- Fixed foot of a robot arm; holds the first joint's reducer. 300 a year, indoors.
- Datum: centre of the underside, x forward, z up.
- Floor plate: M16 on a 280 square; 12 mm dowels at ±(108, 146), spacing ±0.2.
- Reducer: flange seat z = 186, sixteen M8 on 168; 150 mm body down to z = 164. Grease enters below it.
- Connector box on x = −165: M6 at y ±50, z 122 and 174; leads need 70 mm at z = 64.
- Stop blade, 34 × 15: back at x = 96, lower end z = 82, M8 at z 96 and 141. It takes 14.7 kN sideways at z = 222.
- Cable tray at z = 18: M4 at radius 126, ±60° and ±120°.
- Drum, 316 inside: M5 at z = 31, ±20.25°, ±76.75°, ±133.25°.
- A cable hanger sweeps radius 155 above z = 201. A fixed cable shelf under it reaches the same radius at the rear, from z = 195 to 198.
- Load: 1,500 N m about z, 1,700 tipping.

One casting joins foot, column, drum rim and rear wall, so every seat is machined on one piece. Ductile iron suits it: the base never moves, and its threads and stop take shocks. It is sand cast with the column's core open below.

The column is 190 mm outside at the top with a wall of about 10.5 mm, and 8.7 mm at the thinnest, behind the stop's groove. It sees 2.8 MPa in torsion and about 6.4 MPa in bending, so the wall is ample. The foot is 326 mm square and 18 mm thick.

One dowel hole is round. The other is a 14 by 12 mm slot pointing at it, which takes up ±1 mm of spacing and still fixes the angle.

The stop blade stands in a 34.2 mm groove milled in a front pad, so the groove's flanks carry the side force and the screws only hold it in. The 20 mm rear wall is cut back to radius 158 above z = 184, which clears the hanger and the shelf by 3 mm.

The part in build123d (millimetres):

```python
"""Base."""

import math
from functools import cache
from typing import NamedTuple
from build123d import *

FOOT, FOOT_T, FOOT_R, FOOT_BOLTS = 326, 18, 18, 280
DRUM_D = 320
DRUM_T = 2
RIM_H, RIM_T, RIM_END = 24, 7, -118  # the drum is screwed to this rim
COLUMN_D, COLUMN_WALL = 190, 9
PORTAL_X, PORTAL_T, PORTAL_H = -165, 20, 236  # the wall that carries the connector box
PORTAL_HOLE, PORTAL_HOLE_Z = 70, 64
BOX_W = 190
J1_FACE = 234
DRAFT = 1.5


def facing(origin, way, x_dir=None):
    """The plane at origin that looks along "+X", "-Y" and so on."""
    normal = [(way[1] == a) * (1 if way[0] == "+" else -1) for a in "XYZ"]
    return Plane(origin=origin, x_dir=x_dir or ((0, 1, 0) if way[1] == "X" else (1, 0, 0)), z_dir=normal)


def spun(outline, at=Plane.XY, edges=()):
    """A solid of revolution from (diameter, height) corners; edges lists (corner, radius)."""
    corners = [(d / 2, z) for d, z in outline]
    with BuildPart() as solid:
        with BuildSketch(Plane.XZ) as half:
            with BuildLine():
                Polyline(*corners, close=True)
            make_face()
            for k, radius in edges:
                fillet(half.vertices().sort_by_distance((*corners[k], 0))[0], radius)
        revolve(axis=Axis.Z)
    return at.location * solid.part


def oval(x0, x1, radius):
    with BuildSketch() as outline:
        with Locations(((x0 + x1) / 2, 0)):
            SlotCenterToCenter(x1 - x0, 2 * radius)
    return outline.sketch


STOCK = 3  # on machined faces of castings
PITCH = {3: 0.5, 4: 0.7, 5: 0.8, 6: 1, 8: 1.25, 10: 1.5, 12: 1.75, 16: 2}
CLEAR = {3: 3.4, 4: 4.5, 5: 5.5, 6: 6.6, 8: 9, 10: 11, 12: 13.5, 16: 18}
POINT = 0.3  # height of a drill's point for each millimetre of its diameter
LEAD_IN = 0.5


class Holes(NamedTuple):
    """Like holes in the plane at, which looks out of the metal. kind: drill, tap or ream; sink: a counterbore's diameter and depth."""
    at: Plane
    spots: list
    d: float
    depth: float
    kind: str = "drill"
    through: bool = False
    sink: tuple = ()
    fine: float = 0
    spare: float = 3  # pitches drilled past a blind thread

    @property
    def pitch(self):
        return self.fine or PITCH[self.d]

    @property
    def drill(self):
        return {"drill": self.d, "ream": round(self.d - (0.2 if self.d <= 13 else 0.5), 1)}.get(self.kind) or round(self.d - self.pitch + 0.01, 1)

    @property
    def drilled(self):
        """Depth of the drill's full diameter."""
        return self.depth + (0 if self.through or self.kind == "drill" else self.spare * self.pitch if self.kind == "tap" else 1.5)

    def seats(self, lift=0):
        """Where the screw heads bear: in the counterbores, or lift above the plane."""
        return [self.at.location * Pos(x, y, lift - (self.sink[1] if self.sink else 0)) for x, y in self.spots]


class Bore(NamedTuple):
    """Round steps (diameter, depth) below the plane at. Those numbered in seats locate a part and have a lead-in."""
    at: Plane
    steps: list
    seats: tuple = ()


class Notch(NamedTuple):
    """A zero notch in the edge of the face at, whose x points outward; it ends r from the origin. At an axis's zero one gauge blade enters the notches of both links."""
    at: Plane
    r: float
    depth: float = 8


NOTCH_W, NOTCH_L = 4, 16


class Key(NamedTuple):
    """DIN 6885 A, square: its side, its length, and the depth of its seat in the shaft."""
    wide: float
    long: float
    deep: float

    def top(self, d):
        return d / 2 - self.deep + self.wide


class Keyseat(NamedTuple):
    """The seat of a key in a shaft along z, toward +x."""
    key: Key
    d: float
    z: float

    @property
    def at(self):
        return radial(self.d - 2 * self.key.deep, self.z)


def key_outline(key):
    with BuildSketch() as outline:
        SlotOverall(key.long, key.wide, rotation=90)
    return outline.sketch


def cut(*features):
    """Takes holes, bores, notches and keyseats out of the piece that is being built."""
    for f in features:
        if isinstance(f, Notch):
            extrude(f.at * oval(f.r + NOTCH_W / 2, f.r + NOTCH_L, NOTCH_W / 2), amount=-f.depth, mode=Mode.SUBTRACT)
            continue
        if isinstance(f, Keyseat):
            extrude(f.at * key_outline(f.key), amount=f.key.wide, mode=Mode.SUBTRACT)
            continue
        if isinstance(f, Bore):
            outline, top = [(0, 0)], 0
            for k, (d, depth) in enumerate(f.steps):
                outline += [(d + 2 * LEAD_IN, -top), (d, -top - LEAD_IN)] if k in f.seats else [(d, -top)]
                outline, top = outline + [(d, -depth)], depth
            add(spun(outline + [(0, -top)], f.at), mode=Mode.SUBTRACT)
            continue
        outline = [(0, 0), *([(f.sink[0], 0), (f.sink[0], -f.sink[1]), (f.d, -f.sink[1])] if f.sink else [(f.d, 0)]), (f.d, -f.depth)]
        if f.drilled > f.depth:
            outline += [(f.drill, -f.depth), (f.drill, -f.drilled)]
        hole = spun(outline + [(0, -f.drilled - (0 if f.through else POINT * f.drill))])
        add([f.at.location * Pos(x, y) * hole for x, y in f.spots], mode=Mode.SUBTRACT)


def face_off(*planes):
    """Takes away all that stands above each plane."""
    for plane in planes:
        split(bisect_by=plane, keep=Keep.BOTTOM)


def ring(pcd, count, start=0):
    return [(pcd / 2 * math.cos(a), pcd / 2 * math.sin(a)) for a in (math.radians(start + 360 * k / count) for k in range(count))]


def polar(r, degrees):
    return ring(2 * r, 1, degrees)[0]


def corners(x, y):
    return [(a * x / 2, b * y / 2) for a in (-1, 1) for b in (-1, 1)]


def radial(d, z, turn=0):
    """The plane that touches the diameter d at height z."""
    return Plane(Rot(0, 0, turn) * facing((d / 2, 0, z), "+X").location)


def grease_port(at, deep, x=0, y=0):
    """M10x1, drilled so deep."""
    return Holes(at, [(x, y)], 10, 12, "tap", fine=1, spare=deep - 12)


UP = (Align.CENTER, Align.CENTER, Align.MIN)


class Cycloid(NamedTuple):
    """A two-stage cycloidal reducer. Origin on its output face, body toward -z. flange: depths of its two faces."""
    length: float
    outer: float
    pilot: float
    flange: tuple
    pcd: float
    screw: int
    output: float
    out_pcd: float
    out_count: int
    out_screw: int
    pin: int
    gear: float
    ratio: int

    @property
    def case_bolts(self):
        return ring(self.pcd, 16, 11.25)

    @property
    def out_bolts(self):
        return ring(self.out_pcd, self.out_count)

    @property
    def out_pin(self):
        return -self.out_pcd / 2, 0


MAIN_REDUCER = Cycloid(70, 183, 150, (28, 48), 168, 8, 130, 88, 9, 10, 8, 40, 121)
CORD_SEAT = (2.7, 1.5)


def case_seal_seat(at, r):
    """The step round a reducer's pilot for the O-ring under its flange."""
    return Bore(at, [(r.pilot + 2 * CORD_SEAT[0], CORD_SEAT[1]), (r.pilot, 2 * CORD_SEAT[1])], (1,))


ANCHORS, FOOT_PINS = corners(FOOT_BOLTS, FOOT_BOLTS), [(108, 146), (-108, -146)]
FOOT_SLOT = (14, 12)  # the first dowel locates the foot in a round hole; the second only clocks it, in a slot that points at the first: its length and width
COLUMN_TOP = J1_FACE - MAIN_REDUCER.flange[1]
J1_FLOOR = J1_FACE - MAIN_REDUCER.length - 3
DRUM_SPAN, DRUM_SCREWS, DRUM_SCREW_Z = 153, (20, 76.5, 133), FOOT_T + RIM_H / 2 + 1  # degrees of one half
DRUM_TURNS = (0.25, -0.25 - DRUM_SPAN)
STOP_X = 96
STOP_T = 15
STOP_W = 34
STOP_FOOT = 82
STOP_ROOT = 161
STOP_SCREWS = [(0, 96), (0, 141)]
STOP_PAD, STOP_GROOVE = (39, 74), (STOP_W + 0.2, STOP_FOOT - 9)  # the groove's width and its lower end
STOP_FLOOR = facing((STOP_X, 0, 0), "+X")
COLUMN_FACE_D, RELIEF_D, RELIEF_Z = 224, 316, 184  # the portal is relieved for the cable hanger and the shelf
TRAY_Z, TRAY_SCREWS = FOOT_T, [polar(126, a) for a in (-120, -60, 60, 120)]  # for the cable tray, which lies on the foot
BOX_SCREWS = [(y, z) for y in (-50, 50) for z in (122, 174)]
PORTAL = facing((PORTAL_X, 0, 0), "-X", (0, -1, 0))
BASE_CUTS = {
    "anchor": Holes(Plane.XY.offset(FOOT_T + 2), ANCHORS, CLEAR[16], FOOT_T + 2, through=True, sink=(30, 4)),
    "pins": Holes(Plane.XY.offset(FOOT_T), FOOT_PINS[:1], 12, FOOT_T, "ream", True),
    "reducer": Bore(Plane.XY.offset(COLUMN_TOP), [(MAIN_REDUCER.pilot, COLUMN_TOP - J1_FLOOR)]),
    "seal": case_seal_seat(Plane.XY.offset(COLUMN_TOP), MAIN_REDUCER),
    "case": Holes(Plane.XY.offset(COLUMN_TOP), MAIN_REDUCER.case_bolts, 8, 17, "tap"),
    "box": Holes(PORTAL, BOX_SCREWS, 6, PORTAL_T, "tap", True),
    "harness": Bore(facing((PORTAL_X, 0, PORTAL_HOLE_Z), "-X"), [(PORTAL_HOLE, PORTAL_T)], (0,)),
    "stop": Holes(STOP_FLOOR, STOP_SCREWS, 8, 13, "tap", spare=2),
    "tray": Holes(Plane.XY.offset(TRAY_Z), TRAY_SCREWS, 4, 10, "tap"),
    "tooling": Holes(PORTAL, [(-76, 198), (76, 198)], CLEAR[6], PORTAL_T, through=True),  # behind the box; they bolt the casting down while the stop's groove is cut
    "zero": Notch(facing((PORTAL_X, 0, 0), "-X", (0, 0, 1)), PORTAL_H - 10, 3)}
J1_INLET_Z, J1_INLET_TURN = J1_FLOOR - 1, 45
J1_INLET = grease_port(radial(COLUMN_D + 2, J1_INLET_Z, J1_INLET_TURN), 26)  # under the reducer, behind the drum
DRUM_TAPS = [Holes(radial(DRUM_D - 2 * DRUM_T, DRUM_SCREW_Z, turn + a), [(0, 0)], 5, RIM_T + 1, "tap", True) for turn in DRUM_TURNS for a in DRUM_SCREWS]


@cache
def base_casting():
    """With stock under the foot, on the column and on the portal. It parts at the underside of the foot."""
    slope, rim = 2 * math.tan(math.radians(DRAFT)), DRUM_D - 2 * DRUM_T
    with BuildPart() as base:
        with BuildSketch(Plane.XY.offset(-STOCK)):
            RectangleRounded(FOOT, FOOT, FOOT_R)
        extrude(amount=FOOT_T + STOCK, taper=DRAFT)
        fillet(base.faces().sort_by(Axis.Z)[-1].edges(), 2)
        add(spun([(0, 10), (COLUMN_D + 24, 10), (COLUMN_D + 24, FOOT_T), (COLUMN_D + slope * (COLUMN_TOP - FOOT_T), FOOT_T), (COLUMN_D, COLUMN_TOP + STOCK), (0, COLUMN_TOP + STOCK)], edges=[(3, 6)]))
        hoop = spun([(rim - 2 * RIM_T - 1, 10), (rim + 0.2, 10), (rim - 1, FOOT_T + RIM_H), (rim - 2 * RIM_T + 1, FOOT_T + RIM_H)])
        add(hoop.split(Plane(origin=(RIM_END, 0, FOOT_T), z_dir=(1, 0, -0.3))))
        with BuildSketch(Plane.XY.offset(-STOCK)):
            with Locations((PORTAL_X + PORTAL_T / 2 - STOCK + 0.1, 0)):
                RectangleRounded(PORTAL_T + 2 * STOCK - 0.2, BOX_W + 8, 9)
        extrude(amount=PORTAL_H + STOCK, taper=1.02)
        with BuildSketch(Plane.XY.offset(10)):
            with Locations((STOP_X - 1.5, 0)):
                RectangleRounded(*STOP_PAD, 6)
        extrude(amount=STOP_ROOT - 10, taper=1.1)
    return base.part


def base_room():
    """The hollow of the column, open below."""
    hollow = COLUMN_D - 2 * COLUMN_WALL
    return spun([(0, -40), (hollow + 4, -40), (hollow + 7, -STOCK), (hollow, J1_FLOOR - 40), (hollow - 40, J1_FLOOR - 12), (0, J1_FLOOR - 12)], edges=[(3, 12), (4, 12)])


def stop_groove():
    wide, low = STOP_GROOVE
    with BuildSketch() as outline:
        with Locations((0, low)):
            RectangleRounded(wide, STOP_ROOT + 12 - low, 8.5, align=(Align.CENTER, Align.MIN))
    return STOP_FLOOR * outline.sketch


def foot_slot():
    (x0, y0), (x1, y1) = FOOT_PINS
    with BuildSketch() as outline:
        with Locations((x1, y1)):
            SlotOverall(*FOOT_SLOT, rotation=math.degrees(math.atan2(y0 - y1, x0 - x1)))
    return outline.sketch


with BuildPart() as base:
    add(base_casting())
    add(base_room(), mode=Mode.SUBTRACT)
    face_off(facing((0, 0, 0), "-Z"), PORTAL)
    with Locations((0, 0, COLUMN_TOP)):
        Cylinder(COLUMN_FACE_D / 2, 10, align=UP, mode=Mode.SUBTRACT)
    add(spun([(COLUMN_FACE_D, RELIEF_Z), (RELIEF_D, RELIEF_Z), (RELIEF_D, PORTAL_H + 1), (COLUMN_FACE_D, PORTAL_H + 1)]), mode=Mode.SUBTRACT)
    extrude(stop_groove(), amount=2 * STOP_T, mode=Mode.SUBTRACT)
    extrude(foot_slot(), amount=FOOT_T, mode=Mode.SUBTRACT)
    cut(*BASE_CUTS.values(), J1_INLET, *DRUM_TAPS)

result = base.part
```
